Two slotted light sensors tell a wafer aligner's controller when its lift has reached either end, and they need something to stand on. The post goes between base and top plates, 154 mm apart, each with one M3 screw on the post's axis. Both sensors mount on its rear face, each by two M3 screws side by side, 8 mm apart and centred on the axis, at 59.5 and 136.5 mm above the base plate. The sensors weigh 3 g each and see no load but their leads. A thin hexagon key must pass from front to rear, 8 mm left of the axis and 35.75 mm up, with 6 mm free around it. The front cover is 6 mm from the axis. 300 posts a year.

Nearly nothing loads this post, so the screws size it. A section of 16 × 8 mm leaves 2.5 mm outside each sensor thread and the same in front of and behind the end threads. Its front face stays 2 mm off the cover.

The key's path runs along the post's left edge. A notch 9 mm deep and 14 mm high, with the key at mid height, gives it the 6 mm all round and leaves a neck of 7 × 8 mm, ample for two 3 g sensors. Moving the whole post aside would take the sensors off their line.

It is milled from 6061 aluminium, notch and outline in one set-up; the end threads follow in a jig. The sensor threads go right through, which spares blind tapping. One screw at each end leaves the post free to turn until it is tightened, so the fitter squares it by eye to the sensors' flag.

The model, in build123d:

```python
"""Lift sensor post."""

import math
from build123d import *

def grid(xs, ys):
    return [(x, y) for x in xs for y in ys]


def pair(pitch, middle=0):
    return middle - pitch / 2, middle + pitch / 2


def facing(way, points):
    return [Location(Plane(origin=point, z_dir=way)) for point in points]


def above(z, points):
    return facing((0, 0, 1), [(x, y, z) for x, y in points])


def below(z, points):
    return facing((0, 0, -1), [(x, y, z) for x, y in points])


def back(y, points):
    return facing((0, 1, 0), [(x, y, z) for x, z in points])


PITCH = {2: 0.4, 2.5: 0.45, 3: 0.5, 4: 0.7, 5: 0.8, 6: 1, 8: 1.25}
HEIGHT = 165
BASE_T = 6
TOP_T = 5
WALL_H = HEIGHT - BASE_T - TOP_T
BAR_STOCK = (16, 8)  # section of the sensor posts
KEY_NOTCH = (9, 14)  # depth and height of the way for a key past the lift sensor post
FORK_HOLE_X = 12.5
FORK_HOLES = 8
BUMPER_H = 4
SHELF_Z, SHELF_T = BASE_T + BUMPER_H, 6  # the lift's shelf at its lowest; the screw that the key turns rides on it
SADDLE_Z = SHELF_Z + SHELF_T
LIFT_FORK_ZS = (78, 130)
TAPPET_Z = (22, 29.5)
ROD_SCREW_Z = sum(TAPPET_Z) / 2
UPWARD, DOWNWARD = (Align.CENTER, Align.CENTER, Align.MIN), (Align.CENTER, Align.CENTER, Align.MAX)


def drilled(places, d, depth, point=False):
    with Locations(*places):
        Cylinder(d / 2, depth, align=DOWNWARD, mode=Mode.SUBTRACT)
        if point:
            with Locations((0, 0, -depth)):
                Cone(0, d / 2, d / 2 / math.tan(math.radians(59)), align=DOWNWARD, mode=Mode.SUBTRACT)


def tapped(places, size, depth):
    """A blind thread; its core hole goes three pitches further."""
    drilled(places, size - PITCH[size], depth + 3 * PITCH[size], point=True)
    drilled(places, size, depth)


def rounded(corners):
    """A face through (x, y, radius) corners."""
    with BuildSketch(mode=Mode.PRIVATE) as face:
        with BuildLine():
            Polyline(*[c[:2] for c in corners], close=True)
        make_face()
        for x, y, radius in corners:
            if radius:
                fillet(face.vertices().sort_by_distance((x, y, 0))[0], radius)
    flat = face.sketch_local.face()
    return flat if flat.normal_at().Z > 0 else -flat


def window(span, radius):
    (a0, a1), (b0, b1) = span
    return rounded([(a0, b0, radius), (a1, b0, radius), (a1, b1, radius), (a0, b1, radius)])


def plate(outline, thickness, plane=Plane.XY, mode=Mode.ADD):
    extrude(plane * outline, amount=thickness, dir=plane.z_dir, mode=mode)


with BuildPart() as post:
    Box(*BAR_STOCK, WALL_H, align=UPWARD)
    notch = (pair(2 * KEY_NOTCH[0], -BAR_STOCK[0] / 2), pair(KEY_NOTCH[1], SADDLE_Z + ROD_SCREW_Z - BASE_T))
    plate(window(notch, 5.5), BAR_STOCK[1], Plane.XZ.offset(-BAR_STOCK[1] / 2), Mode.SUBTRACT)
    drilled(back(BAR_STOCK[1] / 2, grid(pair(FORK_HOLES), (LIFT_FORK_ZS[0] - FORK_HOLE_X - BASE_T, LIFT_FORK_ZS[1] + FORK_HOLE_X - BASE_T))), 3, BAR_STOCK[1])
    tapped(above(WALL_H, [(0, 0)]) + below(0, [(0, 0)]), 3, 7.5)

result = post.part
```
